- Holds the bearings of a floor scrubber's wheel or brush shaft, so that the gearmotor behind carries torque only.
- 600 a year: two wheels and one brush on each of 200 machines.
- Datum: the outer face of the 6 mm steel plate that it is screwed to, with four M6 on a 72 mm circle.
- The motor's 47 mm spigot comes through the plate and ends 1.9 mm above the datum. It backs the inner bearing.
- Two 6204 bearings (20 × 47 × 14), centres at 9 and 47 mm.
- Outside them a 25 × 40 × 7 shaft seal, which runs on a 25 mm sleeve.
- The rotating hub begins at 68 mm.
- Radial load up to 1.6 kN at 79 mm from the datum; up to 200 rpm.
- Splashed with dirty water and alkaline detergent.

Everything that matters here is round and must share one axis, so I turn it from 6061-T6. Bearing bore, seal seat and flange face are cut in one chucking from the flange side. It is then drilled, and anodised with the fits masked.

The 47 mm bore runs 54 mm deep to a shoulder. The outer bearing stops there, and the motor's spigot closes the other end, so no circlip is needed. Beyond the shoulder lies the 40 mm seal seat, and a 3 mm lip with a 28 mm hole keeps the seal in.

The body is 58 mm across, which leaves 5.5 mm of wall and 2 mm beside the M6 heads. At the flange the load gives 1.6 kN × 71 mm = 114 N m, only about 10 MPa. The flange is 88 × 8 mm, with 4.7 mm outside each screw hole. At 65 mm tall, the housing clears the hub by 3 mm.

The model, in OpenSCAD:

```openscad
// Spindle housing.

$fn = 192;

BEARING_D = 47;
BEARING_W = 14;
BEARING_Z = 2;
BEARING_SPAN = 38;
SEAL_D = 40;
SEAL_W = 7;
SEAL_Z = BEARING_Z + BEARING_SPAN + BEARING_W;
HOUSING_FLANGE = 88;
HOUSING_FLANGE_T = 8;
HOUSING_D = 58;
HOUSING_H = SEAL_Z + 11;
HOUSING_PCD = 72;

HOUSING = [
    [BEARING_D / 2 + 0.8, 0],
    [HOUSING_FLANGE / 2 - 0.5, 0],
    [HOUSING_FLANGE / 2, 0.5],
    [HOUSING_FLANGE / 2, HOUSING_FLANGE_T - 0.5],
    [HOUSING_FLANGE / 2 - 0.5, HOUSING_FLANGE_T],
    [HOUSING_D / 2, HOUSING_FLANGE_T],
    [HOUSING_D / 2, HOUSING_H - 1],
    [HOUSING_D / 2 - 1, HOUSING_H],
    [14, HOUSING_H],
    [14, SEAL_Z + SEAL_W + 1],
    [SEAL_D / 2, SEAL_Z + SEAL_W + 1],
    [SEAL_D / 2, SEAL_Z + 0.6],
    [SEAL_D / 2 + 0.6, SEAL_Z],
    [BEARING_D / 2, SEAL_Z],
    [BEARING_D / 2, 0.8]
];
hole_d = 6.6;
eps = 0.1;

module ring(diameter, count, start = 0) {
    for (k = [0 : count - 1])
        rotate([0, 0, start + 360 * k / count])
            translate([diameter / 2, 0, 0])
                children();
}

difference() {
    rotate_extrude()
        polygon(HOUSING);
    ring(HOUSING_PCD, 4, 45)
        translate([0, 0, -eps])
            cylinder(d = hole_d, h = HOUSING_FLANGE_T + 2 * eps);
}
```
